On a palletizing robot's wrist, this flange joins the turning reducer to exchangeable grippers. Datum: tool face and turning axis; 0° is the direction of the gauge pin.

Requirements:
- Below: ISO 9409-1-160-6-M10, with pilot 100 H7, six M10 on a 160 circle from 30° and a 10 mm pin at 0°.
- Above, 39 from the tool face: the reducer's output, with a spigot 80 across and 4 high, six M10 threads on radius 62 from 0° and a 10 mm dowel at 30°.
- The fixed reducer case is 264 across and begins 43 above the tool face. A 12 mm gauge pin at radius 110 must pass into it from below.
- Hoses come through the reducer's 38 mm bore.
- Load: 180 kg accelerated at 16 m/s², and 1.9 kN m of torque.
- Concrete dust; 400 a year.

Nearly every surface is round and both pilots must run true, so the flange is turned from a sawn slice of C45, then milled and drilled. Steel suits threads that are used at every gripper change.

The two screw circles lie only 18 mm apart in radius. Their patterns are 30° apart, so the reducer's screw heads fit between the tool's threads. The heads sink 14 deep and stay below the tool face. Their pockets start 3 mm outside the 100 pilot.

The tool end is 200 across for 10 mm. Above that the rim widens to 244, which makes room for the gauge hole at radius 110 and still stays within the case. A 56 bore lets the hoses out.

The reducer's dowel sits in a radial slot: the spigot centres the flange, and the dowel only sets its angle. Twelve shallow 12 mm holes are drilled round the rim.

The model, in CadQuery:

```python
"""Tool flange."""

import math
import cadquery as cq


def polar(r, angle, centre=(0, 0)):
    return centre[0] + r * math.cos(math.radians(angle)), centre[1] + r * math.sin(math.radians(angle))


def circle_of(count, r, first=0, centre=(0, 0)):
    return [polar(r, first + 360 * k / count, centre) for k in range(count)]


FLANGE = (-250, -280)
GAUGE_D = 12
LEAD_IN = 0.8
PLAY = 0.04


def drilled(points, d, start, end):
    return cq.Workplane("XY", origin=(0, 0, start)).pushPoints(points).circle(d / 2).extrude(end - start)


def dowel_slot(at, d, start, end, turn=0):
    """A pilot centres each flange of a reducer, so its dowel lies in a radial slot and only sets its turn. The slot runs along x before it is turned."""
    return (
        cq.Workplane("XY", origin=(*at, start))
        .rect(d + 4, d + PLAY)
        .extrude(end - start)
        .edges("|Z")
        .fillet(4)
        .rotate((0, 0, 0), (0, 0, 1), turn)
    )


WRIST_FOOT = -175
A4_DOWEL_R, A4_DOWEL_TURN = 62, 30
A4_GAUGE = [(110, 0)]


def stepped_bore(face, way, *steps):
    """The corners (r, z) of bores (diameter, floor) that follow each other inward from a face, each with its lead-in."""
    points = []
    for d, floor in steps:
        points += [(d / 2 + LEAD_IN, face), (d / 2, face + way * LEAD_IN), (d / 2, floor)]
        face = floor
    return points


A4_FACE = -66
A4_CARRIER_TAPS = circle_of(6, 62)
TOOL_FACE = FLANGE[1] - WRIST_FOOT
TOOL_FLANGE_H, TOOL_PILOT = A4_FACE - TOOL_FACE, 100
TOOL_SCREWS, TOOL_DOWEL = circle_of(6, 80, 30), [(80, 0)]  # ISO 9409-1-160-6-M10
TOOL_FLANGE_RIM = [(99, 0), (100, 1), (100, 10), (121, 10), (122, 11), (122, TOOL_FLANGE_H)]
TOOL_FLANGE_BORES = stepped_bore(0, 1, (TOOL_PILOT, 8), (56, TOOL_FLANGE_H - 5)), stepped_bore(TOOL_FLANGE_H, -1, (80, TOOL_FLANGE_H - 5))

part = (
    cq.Workplane("XZ")
    .polyline([*TOOL_FLANGE_RIM, *TOOL_FLANGE_BORES[1], *TOOL_FLANGE_BORES[0][::-1]])
    .close()
    .revolve(360, (0, 0), (0, 1))
    .cut(drilled(A4_CARRIER_TAPS, 18, 0, 14))  # screw heads
    .cut(drilled(A4_CARRIER_TAPS, 11, 14, TOOL_FLANGE_H))  # screw holes
    .cut(drilled(TOOL_SCREWS, 10, 0, 22))  # tool screws
    .cut(drilled(TOOL_DOWEL, 10, 0, 12))  # tool dowel
    .cut(drilled(A4_GAUGE, GAUGE_D, TOOL_FLANGE_RIM[2][1], TOOL_FLANGE_H))  # gauge
    .cut(dowel_slot((A4_DOWEL_R, 0), 10, TOOL_FLANGE_H - 12, TOOL_FLANGE_H, turn=A4_DOWEL_TURN))  # carrier dowel
)

rim_hole = cq.Workplane("YZ", origin=(TOOL_FLANGE_RIM[-1][0] - 6, 0, 22)).circle(12 / 2).extrude(6)
for a in range(15, 360, 30):
    part = part.cut(rim_hole.rotate((0, 0, 0), (0, 0, 1), a))

result = part
```
